- Inner end of an air shower's side cabinet, where it meets the next cabinet back to back. Two cabinets need it at their left end and two at their right: 400 a year.
- The pair is drawn together on site and parted for transport, by hand from inside a cable bay about 150 mm wide.
- Heights from the site floor, depths from the chamber face. Bottom plate at 40, top plate at 2078.8; cabinet 380 deep.
- Outer skin: starts 58 mm from the joint, with a 22 mm flange.
- Removable strip: its rim, 61 mm from the joint, rests at depth 24.7. The header's flange fills that plane above 1908, the sill's below 140.
- Cables cross at depth 190, heights 1970 and 2030, in grommets for 40 mm holes.
- Craning puts 350 N on the top edge.
- The whole machine may weigh 900 kg, so mass counts.

Left and right ends would normally take two parts. I make everything symmetrical about mid-height, so one wall serves both when turned over. The cable holes therefore appear at top and bottom, and the strip's seat is a central 1690 mm, which clears the header's flange by 3.6 mm either way up.

It is a lipped channel of 1.52 mm DX51D, laser-cut, folded and powder coated with the welded cabinet. The rear return is 58 mm wide to reach the skin, and its 22 mm lip takes the spot welds. The front lip steps back 24.7 mm to the seat.

Four windows of 300 x 400 mm let a hand reach bolt and nut from one bay. They also save 4 x 0.119 m² x 1.52 x 7.85 = 5.7 kg. Bars 50 mm high remain between them, and the upper and lower bars carry two 9 mm holes each for M8 bolts. Beside a window 40 mm is left on each side: 350 / (2 x 40 x 1.52) = 3 MPa when lifted.

The part in OpenSCAD (millimetres):

```openscad
// Joint wall: x runs from the joint, y from the chamber face, z from the wall's mid-height, 1059.4 above the site floor.

$fn = 96;

LIGHT = 1.21;
SHEET = 1.52;
STOUT = 1.9;
TUBE = 38.1;
CLEAR_M8 = 9;
HEIGHT = 2080;
CABINET = 380;
FLOOR = TUBE + STOUT;
WALL_TOP = HEIGHT - LIGHT;
WALL_H = WALL_TOP - FLOOR;
WALL_MID = (WALL_TOP + FLOOR) / 2;
RETURN = 58;
LIP = 22;
LONG_R = 3;  // inside radius of the long folds
STANDOFF_L = 25;
FLANGE_STANDOFF_L = 5;
SEAT = LIGHT + STANDOFF_L - SHEET;
WALL_SEAT_W = 14;  // the flange of a wall that a side strip sits on
WALL_SEAT_L = 1690;
HATCH = [300, 400, 30];  // windows between the cable bays of two cabinets
HATCH_PITCH = 450;
JOINT_BOLTS = [for (v = [90, 290], z = [-HATCH_PITCH, HATCH_PITCH]) [v, z]];
CABLE_HOLE = 40;
CABLE_Y = 190;
MAINS_Z = 2030;  // mains and 24 V have ways of their own
LOW_VOLT_Z = 1970;
PANEL_EDGE = SEAT + SHEET - FLANGE_STANDOFF_L;
STRIP_EDGE = PANEL_EDGE - LIGHT;
eps = 0.01;

function unit(v) = v / norm(v);
function left_of(v) = [-v.y, v.x];

// A line with square corners, each rounded to its own radius.
function rounded(points, dirs, radii) =
    let (last = len(points) - 1, steps = ceil($fn / 4))
    [
        points[0],
        for (i = [1 : last - 1], k = [0 : steps])
            let (a = dirs[i - 1], b = dirs[i], r = radii[i - 1], u = 90 * k / steps)
            points[i] + r * ((1 - cos(u)) * b - (1 - sin(u)) * a),
        points[last]
    ];

// Section of a sheet with square folds. The points lie on one face with the metal to their left; r is the inside radius.
module folded(points, t, r) {
    last = len(points) - 1;
    dirs = [for (i = [0 : last - 1]) unit(points[i + 1] - points[i])];
    normals = [for (d = dirs) left_of(d)];
    lefts = [for (i = [1 : last - 1]) normals[i - 1] * dirs[i] > 0];
    far = [
        points[0] + normals[0] * t,
        for (i = [1 : last - 1]) points[i] + (normals[i - 1] + normals[i]) * t,
        points[last] + normals[last - 1] * t
    ];
    near_line = rounded(points, dirs, [for (left = lefts) left ? r + t : r]);
    far_line = rounded(far, dirs, [for (left = lefts) left ? r : r + t]);
    polygon(concat(near_line, [for (i = [len(far_line) - 1 : -1 : 0]) far_line[i]]));
}

// Cutter through the web, from a sketch with axes y, z.
module through_web(reach = 4) {
    rotate([90, 0, 90])
        linear_extrude(2 * reach, center = true)
            children();
}

module holes(points, d) {
    through_web()
        for (p = points)
            translate(p) circle(d = d);
}

// The lipped channel that forms each end of a cabinet; the inner lip turns out into a seat for the side strip.
module wall_channel() {
    line = [
        [RETURN, CABINET - LIP], [RETURN, CABINET], [0, CABINET], [0, 0],
        [RETURN, 0], [RETURN, SEAT], [RETURN + WALL_SEAT_W, SEAT]
    ];
    difference() {
        linear_extrude(WALL_H, center = true)
            folded(line, SHEET, LONG_R);
        for (s = [0, 1])
            mirror([0, 0, s])
                translate([RETURN / 2, STRIP_EDGE, WALL_SEAT_L / 2])
                    cube([1.5 * RETURN, 2 * SEAT - STRIP_EDGE, (WALL_H - WALL_SEAT_L) / 2 + eps]);
    }
}

module wall() {
    difference() {
        wall_channel();
        holes(JOINT_BOLTS, CLEAR_M8);
        holes([for (s = [-1, 1], z = [MAINS_Z, LOW_VOLT_Z]) [CABLE_Y, s * (z - WALL_MID)]], CABLE_HOLE);
        through_web()
            for (i = [-1.5 : 1 : 1.5])
                translate([CABINET / 2, i * HATCH_PITCH])
                    offset(r = HATCH[2])
                        square([HATCH[0] - 2 * HATCH[2], HATCH[1] - 2 * HATCH[2]], center = true);
    }
}

wall();
```
